- The load-bearing core of a robot waiter's right arm; it holds one side of the tray.
- Datum: floor under the body's axis; x to the right, y forward, z up, mm.
- Top: gripped in a 25 bore on the vertical line (237, 0), z 1083 to 1116. A 4 mm pin from the rear at z = 1100 sets its direction.
- Its centre line follows the arm's covers: elbow (237, 0, 942), wrist (219, 204, 910), then level toward (103, 414, 910).
- Tray carrier above: underside at z = 922, M5 studs down at (146.5, 335) and (112.5, 396), each needing 1.5 of float.
- A hand cover is screwed on from below at (202, 235).
- A sensor lead, with a plug 7.5 across, runs hidden from the top and leaves between the studs, toward the body's middle.
- Load: 49 N at y = 334.
- 120 a year.

One bent tube replaces two joints, at the elbow and the wrist, and hides the lead. The clamp sets the outside at 25 mm; I choose a 2 mm wall in steel. The tray's 49 N × 334 mm is 16.4 N m at the clamp, or 16,400 / 770 = 21 MPa, and the tube's own bending lowers the tray by less than 1 mm.

Both bends, about 81° at the elbow and 26° at the wrist, have a 50 mm centre-line radius. One die makes them, and the plug slides round inside the 21 mm bore. Some 150 mm of straight tube between them gives the bender its grip.

The last run is level, so the carrier lies along the top of the tube. Two 8 mm holes go right through it for the 5 mm studs, which gives the 1.5 mm of float. Between them a 12 mm port in the inner wall lets the plug out, with room for a bush. A 4 mm hole at the top takes the pin, and a 2.3 mm pilot underneath takes the hand's tapping screw. The tube is zinc plated.

The model, in CadQuery:

```python
"""Right arm tube. Origin as in the brief, but turned half round about z: here x runs to the left and y backward, so the arm lies at -x and reaches toward -y."""

import cadquery as cq

ARM_X = 237
ELBOW_Z = 942
ARM_TOE, ARM_DROOP = 5, 9  # the forearms point inward and down
ARM_D, ARM_WALL, ARM_BEND_R = 25, 2, 50
WRIST_L = 207
STAY_L = 240
STAY_TOE = 29
HAND_SCREW_L = 36
TAPPING_CORE = 2.3
PIN_D = 4
BLOCK_T = 40
ARM_TOP_Z = 1116
CLOCK_PIN_Z = 1100
STUDS_L = (150, 220)
STUD_HOLE = 8
STAY_PORT_D = 12


def elbow_at(side):
    return cq.Location((side * ARM_X, 0, ELBOW_Z), (0, 0, 1), -side * ARM_TOE)


def forearm_at(side):
    return elbow_at(side) * cq.Location((0, 0, 0), (1, 0, 0), ARM_DROOP)


def wrist_at(side):
    """The wrist bend of the arm tube; the stay runs on along -y."""
    position = (forearm_at(side) * cq.Location((0, -WRIST_L, 0))).toTuple()[0]
    return cq.Location(position, (0, 0, 1), -side * STAY_TOE)


def clock_pin(side):
    """Where the pin enters the clamp's rear face; z points out."""
    return cq.Location((side * ARM_X, -side * BLOCK_T / 2, CLOCK_PIN_Z), (1, 0, 0), 90 * side)


def arm_corners(side):
    """The arm tube's top, elbow, wrist and end."""
    end = wrist_at(side) * cq.Location((0, -STAY_L, 0))
    return [cq.Vector(side * ARM_X, 0, ARM_TOP_Z)] + [
        cq.Vector(*place.toTuple()[0]) for place in (elbow_at(side), wrist_at(side), end)
    ]


def stay_port(side):
    """Where the sensor's cable leaves the stay; z points inward."""
    return wrist_at(side) * cq.Location((0, -sum(STUDS_L) / 2, 0), (0, 1, 0), -90 * side)


side = -1

corners = arm_corners(side)
path = cq.Wire.makePolygon(corners).fillet(ARM_BEND_R)
tube = (
    cq.Workplane("XY", origin=corners[0].toTuple())
    .circle(ARM_D / 2)
    .circle(ARM_D / 2 - ARM_WALL)
    .sweep(cq.Workplane(obj=path))
)

studs = (
    cq.Workplane(cq.Plane(wrist_at(side)))
    .pushPoints([(0, -length) for length in STUDS_L])
    .circle(STUD_HOLE / 2)
    .extrude(ARM_D, both=True)
)
pin = cq.Workplane(cq.Plane(clock_pin(side))).circle(PIN_D / 2).extrude(-BLOCK_T / 2)
hand_screw = (
    cq.Workplane(cq.Plane(wrist_at(side)))
    .center(0, -HAND_SCREW_L)
    .circle(TAPPING_CORE / 2)
    .extrude(-ARM_D)
)
port = cq.Workplane(cq.Plane(stay_port(side))).circle(STAY_PORT_D / 2).extrude(ARM_D)

result = tube.cut(studs).cut(pin).cut(hand_screw).cut(port)
```
